A delivery robot has two free front wheels, and its two sprung drive arms swing about the same line. One part carries all four. x is measured from the robot's middle, in mm.

1. It lies on a flat plate 8 below the common axis. M6 screws at x ±96 come up through the plate into 16 mm pillars, which stand 8 above the axis.
2. 6 mm pins in the plate at x ±70 locate it.
3. Arms: bushes of bore 15, end faces at x 113.1 and 157, a 1 mm shim at each face. They swing 13 degrees in all and must not slide off.
4. Wheels: bore 10, 39.7 wide, middle at x ±181. They turn on 10 x 60 shoulder screws with M8 threads.
5. Load: 320 N upward at each wheel, plus 10 N m of bending from each arm.
6. 60 a year, for damp floors.

Sixteen millimetres between plate and pillar suggests bright square bar: it lies flat, can't roll, and only its ends need turning. I use C45, zinc plated because bare steel would rust on damp floors; the sizes below hold after plating.

The square ends at x ±112 and its shoulders carry the inner shims. From there 14.96 mm journals run to ±161. A groove at 158.1, 14.3 across, takes a circlip behind the outer shim.

Bending is worst at the journal's root: 320 N x 69 mm + 10 N m = 32 N m, on 329 mm³ about 98 MPa. That is modest for this steel.

Each end has a 10.02 mm socket, 20 deep, with the M8 thread beyond it. The screw's shoulder stands in the socket, so the wheel's load bends the shoulder and not the thread. The other 40 mm of shoulder leave the wheel 0.3 of play.

Cross holes are 6.6 for the screws and 6.1 for the pins.

The model, in build123d:

```python
"""Front axle. The carriers swing on its journals. Each shoulder screw stands in a socket, which takes the bending off its thread."""

from build123d import *

CLEAR = {3: 3.4, 4: 4.5, 5: 5.5, 6: 6.6, 8: 9}  # clearance holes, ISO 273
PITCH = {3: 0.5, 4: 0.7, 5: 0.8, 6: 1, 8: 1.25}
LEAD_IN = 0.5
FRONT_AXLE = 16
FRONT_AXLE_X = 161
FRONT_PILLAR_X = 96
AXLE_SOCKET = 20
AXLE_DOWEL_X = 70
CARRIER_OUT = 156
SWING_D, SWING_SHOULDER, SWING_PLAY, SHIM = 15, 112, 0.1, (21, 15.1, 1)  # shim ring DIN 988
BUSH_T = 1
SWING_END = CARRIER_OUT + BUSH_T + SWING_PLAY + SHIM[2]
DOWEL_D = 6
RING_GROOVE = 14.3  # groove diameter
RING_SLOT = 1.1  # groove width
PIVOT_D = 10  # shoulder diameter, h8
PIVOT_M = 8  # thread, major diameter
PIVOT_B = 13  # thread length below the shoulder, neck included
UP = (Align.CENTER, Align.CENTER, Align.MIN)
BOTH = (1, -1)


def tapped(d, deep):
    """A blind tapped hole from z = 0 downward: the thread, the tap drill beyond it, and the drill's point."""
    core, run = (d - PITCH[d]) / 2, deep + 3 * PITCH[d]
    with BuildPart() as hole:
        with BuildSketch(Plane.XZ):
            Polygon((0, 0), (0, -run - 0.6 * core), (core, -run), (core, -deep), (d / 2, -deep), (d / 2, 0), align=None)
        revolve(axis=Axis.Z)
    return hole.part


def ring(outer, bore, length, edge=0):
    with BuildPart() as part:
        Cylinder(outer / 2, length, align=UP)
        if edge:
            chamfer(part.edges().filter_by(GeomType.CIRCLE), edge)
        Hole(bore / 2)
    return part.part


with BuildPart() as axle:
    Cylinder((SWING_D - 0.04) / 2, 2 * FRONT_AXLE_X, rotation=(0, 90, 0))
    chamfer(axle.edges().filter_by(GeomType.CIRCLE), LEAD_IN)
    Box(2 * SWING_SHOULDER, FRONT_AXLE, FRONT_AXLE)
    with Locations(*[Plane((side * SWING_END, 0, 0), z_dir=(side, 0, 0)) for side in BOTH]):
        add(ring(FRONT_AXLE, RING_GROOVE, RING_SLOT), mode=Mode.SUBTRACT)
    for d, x in ((CLEAR[6], FRONT_PILLAR_X), (DOWEL_D + 0.1, AXLE_DOWEL_X)):
        with GridLocations(2 * x, 0, 2, 1):
            Hole(d / 2)
    with Locations(*[Plane((side * FRONT_AXLE_X, 0, 0), z_dir=(side, 0, 0)) for side in BOTH]):
        CounterSinkHole((PIVOT_D + 0.02) / 2, (PIVOT_D + 0.02) / 2 + LEAD_IN, AXLE_SOCKET, 90)
        with Locations((0, 0, -AXLE_SOCKET)):
            add(tapped(PIVOT_M, PIVOT_B + 2), mode=Mode.SUBTRACT)

result = axle.part
```
